- Covers a wet roller brush from above and keeps its spray down. 200 a year.
- Datum: the middle of the brush frame, level with the centre of its rails.
- Brush: 127 mm across, its axis 1.5 mm below the datum. It must never touch the hood.
- Two rails run along the brush, 68 to 88 mm ahead of and behind the datum. Their tops lie 19 mm above it.
- M5 threads in both rails: 76.5 mm from the datum, and 188.3 and 565 mm to each side of the middle.
- Between the frame's end plates there is 1,164 mm.
- A 10 mm water riser comes up through the front rail, in the middle, 78.5 mm ahead of the datum. It ends in a collar 15 mm across, 22 to 25 mm above the datum, which stays on.
- People will grab it to lift the 9 kg head.
- Must come off for service of the brush.

Over a metre long and grabbed by hand, the hood needs stiffness more than thickness. An arch gives it, so 1.5 mm 5052 is enough: 212 × 1,163 × 1.5 mm comes to about 1 kg. It is laser-cut, flanged and rolled, with no tool of its own.

The arch has an outer radius of 73 mm, centred 5 mm below the datum. That leaves 4.5 mm over the bristles at the crown and more toward the sides. It meets the flanges at about 67 degrees, with a short 2 mm flat at each end of the roll where the bend begins.

The flanges lie flat on the rails and reach 86 mm from the middle, just short of the rails' outer faces. Eight 5.5 mm holes match the threads.

At 1,163 mm long it drops between the end plates. A notch 18 mm wide, open to the front, clears the water riser itself by 4 mm a side, and the riser's 15 mm collar, over which the hood has to drop and lift off, by 1.5 mm a side. A 15 mm notch would still clear the riser, but its play at the collar would be nil, and the hood would jam.

The part in CadQuery (millimetres):

```python
"""Hood."""

import math
import cadquery as cq

sin, cos = (lambda a, f=f: f(math.radians(a)) for f in (math.sin, math.cos))
SKIN = 1.5
CLEAR = {3: 3.4, 4: 4.5, 5: 5.5, 6: 6.6}  # ISO 273
RAIL_W = 19
RAIL_SCREW_U = 76.5
HOOD_R, HOOD_DROP, HOOD_Y = 73, 5, 581.5
HOOD_EDGE = 86
HOOD_FLAT = 2
HOOD_SCREWS = [565 * k / 3 for k in (-3, -1, 1, 3)]
FITTING_D, FITTING_PLAY = 15, 1.5  # the riser's collar, and the notch's play to each side of it


def hood_angle():
    """How steeply the arch meets its flanges."""
    inside, angle = HOOD_R - SKIN, 60
    for _ in range(20):
        angle = math.degrees(math.acos((RAIL_W + HOOD_DROP + 2 * SKIN + HOOD_FLAT * sin(angle)) / (inside + 2 * SKIN)))
    return angle


def make_hood():
    angle = hood_angle()
    foot = (HOOD_R + SKIN) * sin(angle) + HOOD_FLAT * cos(angle)
    under, top = RAIL_W, RAIL_W + SKIN
    inner, outer = HOOD_R - SKIN, HOOD_R

    def bend(side, radius, a):
        """A point on the bend at the left (-1) or right (1) foot, turned by a from the flange."""
        return side * (foot - radius * sin(a)), RAIL_W + 2 * SKIN - radius * cos(a)

    def arch(radius, a):
        """A point on the arch, turned by a from its crown."""
        return radius * sin(a), radius * cos(a) - HOOD_DROP

    hood = (
        cq.Workplane("XZ")
        # underside, left to right
        .moveTo(-HOOD_EDGE, under)
        .lineTo(-foot, under)
        .threePointArc(bend(-1, 2 * SKIN, angle / 2), bend(-1, 2 * SKIN, angle))
        .lineTo(*arch(inner, -angle))
        .threePointArc(arch(inner, 0), arch(inner, angle))
        .lineTo(*bend(1, 2 * SKIN, angle))
        .threePointArc(bend(1, 2 * SKIN, angle / 2), (foot, under))
        .lineTo(HOOD_EDGE, under)
        # top side, right to left
        .lineTo(HOOD_EDGE, top)
        .lineTo(foot, top)
        .threePointArc(bend(1, SKIN, angle / 2), bend(1, SKIN, angle))
        .lineTo(*arch(outer, angle))
        .threePointArc(arch(outer, 0), arch(outer, -angle))
        .lineTo(*bend(-1, SKIN, angle))
        .threePointArc(bend(-1, SKIN, angle / 2), (-foot, top))
        .lineTo(-HOOD_EDGE, top)
        .close()
        .extrude(HOOD_Y, both=True)
    )
    screws = (
        cq.Workplane("XY", origin=(0, 0, RAIL_W))
        .pushPoints([(way * RAIL_SCREW_U, y) for way in (-1, 1) for y in HOOD_SCREWS])
        .circle(CLEAR[5] / 2)
        .extrude(2 * SKIN, both=True)
    )
    notch = FITTING_D / 2 + FITTING_PLAY
    inlet = (  # for the inlet, whose collar passes through
        cq.Workplane("XY")
        .box(HOOD_EDGE - foot, 2 * notch, SKIN, centered=(False, True, False))
        .translate((foot, 0, RAIL_W))
    )
    return hood.cut(screws).cut(inlet)


result = make_hood()
```
